Two of these lead up to 0.55 A from a circuit board through a motor's plastic end cap to the brushes, so 400,000 are needed a year. With the cap's inner floor as 0, the cap has, centred 3.6 mm to each side of the motor's axis, a pocket 2.6 mm wide, 0.3 mm thick and 1.2 mm deep above it, and below it a slot 1.2 mm wide through 1 mm of flange; the board lies from 2 to 3 mm below, with a 1.3 mm hole to be soldered, and a brush leaf 0.9 mm wide is welded on just above the pocket. Plugging in the cable pulls each one outward with about 20 N and pushes it sideways, along its width, with 15 N.

The piece must carry current, solder, weld and take a pull, which suits stamped phosphor bronze, 0.3 mm thick. The blade is tinned; the lug stays bare for the weld.

The lug is 2.6 mm wide and the blade 1.1, so two shoulders bear on the floor and take the 20 N. The lug stands 2.2 mm high, which leaves 1 mm above the pocket for the leaf.

Two barbs, 1.3 mm across in a 1.2 mm slot, stop it from backing out inward. The blade is 3.5 mm long and passes the board by 0.5 mm, with a 0.5 mm eye near its tip for solder. Over the 1 mm gap between cap and board, the side load gives at most 15 × 1/(0.3 × 1.1²/6) = 250 MPa, which hard bronze strip bears.

The model, in build123d:

```python
"""Terminal. z = 0 is the shoulder that bears on the cap's floor, and x = 0 the motor's axis."""

from build123d import *

CRUSH = 0.1
PLAY = 0.05  # clearance on each side of the blade in its slot
TERMINAL_PITCH, TERMINAL_W, TERMINAL_T, TERMINAL_L, TERMINAL_EYE = 7.2, 1.1, 0.3, 3.5, 0.5
LUG_W, LUG_L, BARB_AT, BARB_L = 2.6, 2.2, 0.3, 0.5  # the terminal's lug bears on the cap's floor when the plug pulls on the board


def terminal_edge():
    """One edge of the terminal, from its lug over the barb to the tip."""
    half = TERMINAL_W / 2
    barb = [(half, -BARB_AT), (half + PLAY + CRUSH / 2, -BARB_AT), (half, -BARB_AT - BARB_L)]
    return [(LUG_W / 2, LUG_L), (LUG_W / 2, 0), (half, 0), *barb, (half, -TERMINAL_L)]


edge = terminal_edge()
with BuildPart() as terminal:
    with BuildSketch(Plane.YZ.offset((TERMINAL_PITCH - TERMINAL_T) / 2)) as blade:
        Polygon(*[(-u, v) for u, v in edge], *edge[::-1], align=None)
        fillet(blade.vertices().group_by(Axis.Y)[0], TERMINAL_W / 3)
        with Locations((0, TERMINAL_W / 2 - TERMINAL_L)):
            Circle(TERMINAL_EYE / 2, mode=Mode.SUBTRACT)
    extrude(amount=TERMINAL_T)

result = terminal.part
```
